- Two of these hold a sensor plate behind a hydraulic cylinder; 300 a year
- Datum: the cylinder cap's outer face. The plate's inner face is 166 mm behind it
- In the cap: a 14 mm seat, 6.5 mm deep, then an M12 thread down to 28 mm
- In the plate: aluminium, 20 mm thick, with a 14 mm seat 6.5 mm deep and an M8 screw from behind, which reaches 14.5 mm into the post's end
- The post's axis is 65 mm from that of a 69.9 mm rod, which slides past
- Each post carries about 0.5 kg at the plate
- The cylinder shakes at up to 50 Hz; the first sideways resonance should be above 200 Hz
- Must be tightened with the rod in place

Stiffness sets the diameter. A 22 mm steel post, 166 mm long and fixed at the cap, gives 3EI/L³ = 1.6 kN/mm. With 0.5 kg at its end and a quarter of its own mass, it resonates near 250 Hz. It leaves 19 mm to the rod.

It is turned from C45 bar in one piece with its M12 stud, so there is no loose stud to work free. A spigot of 13.95 mm, 6 mm long, centres it at each end, and the shoulders beside them set the 166 mm. At the plate, a 24 mm collar widens the seat on the softer aluminium.

A blind 5 mm hole, 9 mm from the plate's end, takes a hook spanner from the side. A relief behind the stud's thread lets the shoulder pull down fully. Zinc, 5 µm, keeps off rust.

The part in build123d (millimetres):

```python
"""Post. z = 0 is the collar's face, on which the rear plate bears."""

import math
from collections import namedtuple
from build123d import *

FIT = 0.05  # play of spigots and slip fits, off the shaft
SPANNER_D = 5
PLATE_T = 20
POST_D = 22
POST_L = 166
POST_COLLAR, POST_HOLE = (24, 2.5), (9, 3.5)  # at the plate: diameter, length; hole for a hook spanner: from the plate, depth
POST_SPIGOT, POST_SPIGOT_L, POST_BOLT_L, POST_BOLT_SEAT = 14, 6, 20, (14, 8.5)
POST_M, POST_STUD_L, POST_RELIEF = 12, 25, (9.4, 3.5)  # screwed into the rear cap
PITCH = {2.5: 0.45, 3: 0.5, 4: 0.7, 5: 0.8, 6: 1, 8: 1.25, 10: 1.5, 12: 1.75, 16: 2}
UP = (0, 0, 1)
DOWN = (0, 0, -1)
LEFT = (-1, 0, 0)
FAR = (0, 1, 0)
Drilling = namedtuple("Drilling", "at way d depth thread seat ream angle port", defaults=(None, None, None, 140, None))


def in_jig(*holes):
    """Holes from the drill press end in a twist drill's point."""
    return [h._replace(angle=118) for h in holes]


def tapped(at, way, m, engaged, pitch=None, depth=0, seat=None):
    """A hole for a thread that goes in by `engaged`: tapped 1.5 pitches further, and drilled 1.6 more."""
    pitch = pitch or PITCH[m]
    thread = math.ceil(2 * engaged + 3 * pitch) / 2
    return Drilling(at, way, round((m - pitch) * 20) / 20, max(depth, math.ceil(2 * thread + 3.2 * pitch) / 2), (m, pitch, thread), seat)


def taper(size):
    """A port's mouth as (diameter, depth): the O-ring's taper, and 45 degrees on to the thread."""
    throat = size.mouth - 2 * size.deep * math.tan(math.radians(size.angle))
    return [(size.mouth, 0), (throat, size.deep), (size.m, size.deep + (throat - size.m) / 2)]


POST_HOLES = {"spanner hole": in_jig(Drilling((POST_D / 2, 0, POST_HOLE[0]), LEFT, SPANNER_D, POST_HOLE[1]))}
POST_BOLT_HOLE = tapped((0, 0, -POST_SPIGOT_L), UP, 8, POST_BOLT_L + POST_BOLT_SEAT[1] + POST_SPIGOT_L - PLATE_T)


def point(d, angle=140):
    """The height of a drill's point; drills over 25 mm have a flat end."""
    return d / 2 / math.tan(math.radians(angle / 2)) if d <= 25 and angle < 180 else 0


def every(table):
    return [h for holes in table.values() for h in holes]


def outline(points, plane=Plane.XY, rounds=()):
    """A sketch through the points; rounds: (point, radius) for the corners that are rounded."""
    with BuildSketch() as sketch:
        with BuildLine():
            Polyline(*points, close=True)
        make_face()
        for corner, radius in rounds:
            fillet(sketch.vertices().sort_by_distance((*corner, 0))[0], radius)
    return plane * sketch.sketch


def spin(points, mode=Mode.ADD, axis=Axis.Z):
    """Revolves a half section of (diameter, height) points."""
    flat = Plane.XZ if axis == Axis.Z else Plane((0, 0, 0), x_dir=FAR, z_dir=DOWN)
    revolve(outline([(d / 2, z) for d, z in points], flat), axis, mode=mode)


def ring(inner, outer, start, width):
    return [(inner, start), (outer, start), (outer, start + width), (inner, start + width)]


def facing(at, way, x_dir=None):
    return Plane(at, x_dir=x_dir, z_dir=way).location


def drill(holes):
    """Cuts each hole with its point, thread, reamed length, and seat or taper."""
    for h in holes:
        steps = [s for s in (h.seat, h.thread and (h.thread[0], h.thread[2]), h.ream, h.d and (h.d, h.depth)) if s]
        section = [(0, -1)]
        if h.port:
            section += [(h.port.mouth / 2, -1), *((d / 2, depth) for d, depth in taper(h.port))]
        top = section[-1][1]
        for d, depth in steps:
            section += [(d / 2, top)] * (section[-1] != (d / 2, top)) + [(d / 2, depth)]
            top = depth
        section.append((0, top + point(h.d, h.angle)))
        with BuildPart(mode=Mode.PRIVATE) as tool:
            revolve(outline(section, Plane.XZ), Axis.Z)
        add(facing(h.at, h.way) * tool.part, mode=Mode.SUBTRACT)


SPIGOT, STUD_AT, STUD_END = POST_SPIGOT - FIT, POST_L + POST_SPIGOT_L, POST_L + POST_STUD_L
POST_HEAD = [(SPIGOT - 2, -POST_SPIGOT_L), (SPIGOT, 1 - POST_SPIGOT_L), (SPIGOT, 0), (POST_COLLAR[0], 0), POST_COLLAR, (POST_D, POST_COLLAR[1])]
POST_FOOT = [(POST_D, POST_L - 0.5), (POST_D - 1, POST_L), (SPIGOT, POST_L), (SPIGOT, STUD_AT - 0.5), (SPIGOT - 1, STUD_AT), (POST_M, STUD_AT), (POST_M, STUD_END - 1.3),
             (POST_M - 2.6, STUD_END)]

with BuildPart() as post:
    spin([(0, -POST_SPIGOT_L), *POST_HEAD, *POST_FOOT, (0, STUD_END)])
    spin(ring(POST_RELIEF[0], POST_D, STUD_AT, POST_RELIEF[1]), Mode.SUBTRACT)
    drill([POST_BOLT_HOLE, *every(POST_HOLES)])

result = post.part
```
